A motor's crank lifts the arms of a toy robot once a turn and lets them fall by their own weight. This piece, fixed inside the right arm, is what the crank pushes. Two identical ones lie side by side.

Places are forward of and above or below the arm's 2 mm pivot shaft, measured along the arm and square to it, with the arm at rest. It then slopes 3° down to the front.
- Arm: 11 mm high, 2.5 mm thick, with 2.4 mm holes 5 and 15 mm forward. Screws 2.3 x 7 mm come through it.
- Crank: 2.5 mm thick, in a plane 2.5 to 5 mm inside the arm. Its axis is 26.4 mm forward and 2.6 mm below; hub 9 mm across; round tip of 3 mm radius centred 11.2 mm from the axis, pointing down at rest.
- Needed lift: 46°, with 0.9 N at the tip.
- At rest the piece must also stop the arm on the crank's hub. A 2 N push 78 mm forward puts 5.9 N there.

Needed: 40,000 a year.

The crank runs 2.5 to 5 mm inside the arm, so two equal boards of 2.5 mm plywood reach it without a special thickness. Laser cutting gives the profile. The 7 mm screws pass the arm and bite 2.5 mm into the first board and 2 mm into the second, in 1.8 mm pilots. A 2.3 mm hole runs on the pivot shaft.

The sole is flat and 6.5 mm below the pivot. At the top of the lift the tip's centre is 18.9 mm from the pivot and 9.5 mm below the arm's line, which gives the 46°. The toe ends 20 mm forward with a 4 mm radius, over which the tip enters and leaves.

A nose reaches on to 30 mm, with its underside on the hub. It is 3.6 mm deep. The worst section is just inside the 3.5 mm throat radius, where it is 4.0 mm deep: 5.9 N at a 4.4 mm lever gives 26 N mm, about 4 MPa.

CAD program (OpenSCAD, mm):

```openscad
// Follower.

$fn = 96;

PLY = 2.5;
PILOT_D = 1.8;
RUN_D = 2.3;
CORNER_R = 1.5;
SCREW_HEAD_H = 1.4;
BASE_Z = SCREW_HEAD_H;  // height of the robot's base above the floor
SIDE_D = 43;
INNER_Y = SIDE_D / 2;
GEARBOX_W = 22.5;
POCKET_W = GEARBOX_W + 0.1;
MOTOR_Y = POCKET_W / 2 - INNER_Y;
MOTOR_Z = BASE_Z + 53;
CRANK_HUB_D = 9;
SHAFT_Y = 16;
SHAFT_Z = BASE_Z + 57;
ARM_DROOP = 3;
ARM_W = 11;
ARM_REAR_R = 3;
ARM_SCREW_AT = 5;
LINK_PIN_AT = 15;
// the crank's tip lifts the flat sole
FOLLOWER_REAR = 3.5;
FOLLOWER_FRONT = 20;
FOLLOWER_SOLE = 6.5;
FOLLOWER_TOE_R = 4;
// at rest the follower's nose lies on the crank's hub, which takes a push on the arm
NOSE_FRONT = 30;
NOSE_THROAT_R = 3.5;
NOSE_UNDERSIDE = (MOTOR_Y - SHAFT_Y) * sin(-ARM_DROOP)
    + (MOTOR_Z - SHAFT_Z) * cos(ARM_DROOP) + CRANK_HUB_D / 2;

eps = 0.01;

function unit(v) = v / norm(v);
function xy(p) = [p[0], p[1]];

// arc of radius r that rounds the corner at b, between its neighbours a and c
function fillet(a, b, c, r) =
    let (
        u = unit(a - b),
        v = unit(c - b),
        half = acos(u * v) / 2,
        centre = b + unit(u + v) * r / sin(half),
        middle = atan2(-u[1] - v[1], -u[0] - v[0]),
        sweep = sign(cross(u, v)) * (90 - half),
        steps = ceil($fn / 4)
    )
    [for (i = [0:steps])
        let (angle = middle + sweep * (1 - 2 * i / steps))
        centre + r * [cos(angle), sin(angle)]];

// polygon whose corners are [x, y, radius]
module rounded_polygon(corners) {
    n = len(corners);
    polygon([for (i = [0:n - 1])
        each fillet(xy(corners[(i + n - 1) % n]), xy(corners[i]),
                    xy(corners[(i + 1) % n]), corners[i][2])]);
}

module holes(places, d) {
    for (at = places)
        translate([at[0], at[1], -eps])
            cylinder(d = d, h = PLY + 2 * eps);
}

module follower_outline() {
    top = ARM_W / 2;
    nose = [[-NOSE_FRONT, top, CORNER_R], [-NOSE_FRONT, NOSE_UNDERSIDE, CORNER_R]];
    throat = [-FOLLOWER_FRONT, NOSE_UNDERSIDE, NOSE_THROAT_R];
    toe = [-FOLLOWER_FRONT, -FOLLOWER_SOLE, FOLLOWER_TOE_R];
    heel = [
        [-ARM_SCREW_AT, -FOLLOWER_SOLE, ARM_REAR_R],
        [FOLLOWER_REAR, -top / 2, ARM_REAR_R],
        [FOLLOWER_REAR, top, ARM_REAR_R]
    ];
    rounded_polygon(concat(nose, [throat, toe], heel));
}

module follower() {
    difference() {
        linear_extrude(PLY) follower_outline();
        holes([[0, 0]], RUN_D);
        holes([[-ARM_SCREW_AT, 0], [-LINK_PIN_AT, 0]], PILOT_D);
    }
}

follower();
```
